Rinse baths in a slide stainer are filled from below. This part stands in an 8.1 mm hole in the flat top of a stainless water pipe with 1.6 mm walls, and a bath pushes down onto it by hand. All heights are from the pipe's top face. The bath's socket is a 12 mm bore with a 1 mm lead-in; it starts at 2 mm and opens through the bath floor at 12 mm; nothing may stand above 16 mm. Flow is 0.8 l/min, and the joint must hold water yet pull apart with under 20 N. If the bath is missing, the water must still land in the basin, whose rim is at 9 mm and whose nearest wall is 38 mm from the axis. Yearly need: 1,000.

The seal sits on this part, where it is easy to replace. A 9.5 x 1.5 mm O-ring lies in a groove 9.5 mm across and 2 mm wide. In the 12 mm socket it has 1.25 mm of room, a squeeze of 17%. The body is 11.8 mm, with a 1 mm chamfer that leads the bath on.

A single upward jet from a 4 mm bore would rise almost 60 mm if the bath were off, and could splash over the basin's rim. So the 4 mm bore ends blind, and water leaves sideways through two 3 mm and two 2.5 mm ports, centred 13 mm up, just above the bath's floor. Together they are 24 mm², so it leaves at 0.56 m/s. It drops the 4 mm to rim height within 16 mm, well inside the basin.

I turn it from 12.7 mm 304 bar and cross-drill the ports. An 8 mm shank, 2 mm long, locates it in the pipe for welding.

The model, in build123d:

```python
"""Spigot."""

from build123d import *

SPIGOT_D = 11.8
SEAL_Z = 6
JET_D = (3, 2.5)
JET_Z = 13
X, Y, Z = Vector(1, 0, 0), Vector(0, 1, 0), Vector(0, 0, 1)
CUT = Mode.SUBTRACT


def aim(at, way, across=None):
    return Location(Plane(at, x_dir=across, z_dir=way))


def rod(at, way, d, length, mode=Mode.ADD):
    add(aim(at, way) * Solid.make_cylinder(d / 2, length), mode=mode)


def turned(profile, bore=0):
    with BuildPart() as p:
        with BuildSketch(Plane.XZ):
            Polygon((bore / 2, profile[0][1]), *profile, (bore / 2, profile[-1][1]), align=None)
        revolve(axis=Axis.Z)
    return p.part


SPIGOT = [(4, -2), (4, 0), (SPIGOT_D / 2, 0), (SPIGOT_D / 2, SEAL_Z - 1), (4.75, SEAL_Z - 1), (4.75, SEAL_Z + 1), (SPIGOT_D / 2, SEAL_Z + 1),
          (SPIGOT_D / 2, 14.5), (SPIGOT_D / 2 - 1, 15.5)]

with BuildPart() as p:
    add(turned(SPIGOT))
    rod((0, 0, -2), Z, 4, 15.4, CUT)
    add(Pos(0, 0, 13.4) * Solid.make_cone(2, 0, 1.2), mode=CUT)
    for way, d in zip((Y, X), JET_D):
        rod(Z * JET_Z - way * 10, way, d, 20, CUT)

result = p.part
```
